A 20 kg door hangs on three hinges outdoors, and each needs a pin. The pin passes through three zinc knuckles in a row, bored 5.2 mm and 90 mm long overall: the middle one, 42 mm, belongs to the box, and the outer two to the door.

In use the pin must stay put whichever way it is knocked. For service, a fitter removes it by hand from one end. When the door is hung again, the bores may be slightly out of line, and the pin has to find its way through. The nearest wall runs alongside, 5 mm from the pin's axis; there is free length at both ends, but on the outer side of each outer hinge the door's side wall stands 105 mm from the knuckles.

The load is up to 130 N across the pin. Supply 2,400 a year.

Rust would lock a pin that has to come out by hand, so I use hard-drawn stainless 301 wire, 5 mm thick, cut and turned. Strength is no issue: 130 N over two shear planes of 19.6 mm² is about 3 MPa.

An E-clip at each end, DIN 6799 size 4, keeps the pin in place. The grooves are 4 mm in diameter and 0.75 mm wide, with 91.5 mm between their middles, which leaves about 0.4 mm between each clip and the knuckles. The clips are about 9 mm across, so they clear the wall at 5 mm.

The pin is 110 mm long and not symmetrical. One end stands about 13 mm beyond its clip, for fingers or pliers. The other is tapered from 5 to 2.5 mm over 3 mm, and draws the knuckles into line as it goes in. To free the door, take the clip off the tapered end and pull the long end. At the two outer hinges the long end must point to the middle of the door: toward the side wall there are only 105 mm, and the 110 mm pin would not come right out.

The part in OpenSCAD (millimetres):

```openscad
// Hinge pin. Hard-drawn wire along z, captive between two clips; with the tip's clip off, it is pulled back by its long end to free the door.

$fn = 96;

HINGE_L = 90;
PIN_D = 5;
PIN_TIP = 51;
PIN_GRIP = 59;
PIN_CHAMFER = 0.5;
PIN_POINT_D = 2.5; // the tip's taper draws the knuckles into line
PIN_POINT_L = 3;
CLIP_GROOVE_D = 4;
CLIP_GROOVE_W = 0.75;
CLIP_SPAN = HINGE_L + 1.5;

function row(count, pitch) = [for (i = [0 : count - 1]) (i - (count - 1) / 2) * pitch];

module clip_groove() {
    linear_extrude(CLIP_GROOVE_W, center = true)
        difference() {
            circle(PIN_D);
            circle(d = CLIP_GROOVE_D);
        }
}

module pin() {
    difference() {
        rotate_extrude()
            polygon([
                [0, -PIN_TIP],
                [PIN_POINT_D / 2, -PIN_TIP],
                [PIN_D / 2, PIN_POINT_L - PIN_TIP],
                [PIN_D / 2, PIN_GRIP - PIN_CHAMFER],
                [PIN_D / 2 - PIN_CHAMFER, PIN_GRIP],
                [0, PIN_GRIP]
            ]);
        for (z = row(2, CLIP_SPAN))
            translate([0, 0, z])
                clip_groove();
    }
}

pin();
```
